Between two parallel cheeks, 47 mm apart inside, sits a small seat to which a light shield is clamped by hand. Its top lies level with the cheeks' top edges, which are flat for 23.5 mm. From the centre of that top, the shield's two M4 wing screws are 12.7 mm to either side, across the arm; two M3 screws come through each cheek, 6 mm to either side along the arm and 10.5 mm down. The shield weighs 0.17 kg and its centre can hang 102 mm out, in any attitude. The wing screws are loosened and tightened often. Annual quantity: 1,500.

The load is slight: 0.17 kg × 9.81 × 0.102 m = 0.17 N m. What counts is a thread that survives frequent use and a seat that ties the cheeks together.

A channel does both. It is 47 wide over its legs, so each leg lies against a cheek, and 24 long, about the length of the flat edge. The legs are 16.5 deep, which leaves 6 mm of sheet below the M3 centres.

I use 2 mm aluminium 5052, laser-cut and bent twice at a 2 mm inside radius. Tapped directly, it would give an M4 screw less than three turns, so the top has two 5.4 mm holes for steel clinch nuts. The legs have four 4.2 mm holes for M3 nuts, since a loose nut would be awkward to hold between the cheeks. The legs' lower corners are rounded to 2 mm.

CAD program (build123d, mm):

```python
"""Shield seat."""

from build123d import *

sheet = 2
clinch = {3: (4.2, 6.3, 1.5), 4: (5.4, 7.9, 2)}  # hole, body and height of the self-clinching nuts
arm_w = 51
arm_top = 265.5
slot_pitch = 25.4
seat_l, seat_leg, seat_screw_pitch, seat_screw_z = 24, 16.5, 12, 255
arm_in = arm_w / 2 - sheet


def folded(plane, corners, t, r=None):
    """The section of a folded sheet, from the corners of its middle line."""
    with BuildLine() as middle:
        FilletPolyline(*corners, radius=(r or t) + t / 2)
    with BuildSketch(plane) as section:
        trace(middle.line, line_width=t)
    return section.sketch


y, z = arm_in - sheet / 2, -sheet / 2
with BuildPart() as seat:
    extrude(folded(Plane.YZ, [(-y, -seat_leg), (-y, z), (y, z), (y, -seat_leg)], sheet), amount=seat_l / 2, both=True)
    fillet(seat.edges().filter_by(Axis.Y).group_by(Axis.Z)[0], sheet)
    with GridLocations(0, slot_pitch, 1, 2):
        Hole(clinch[4][0] / 2, sheet)
    with BuildSketch(Plane.XZ):
        with Locations((0, seat_screw_z - arm_top)), GridLocations(seat_screw_pitch, 0, 2, 1):
            Circle(clinch[3][0] / 2)
    extrude(amount=arm_in, both=True, mode=Mode.SUBTRACT)

result = seat.part
```
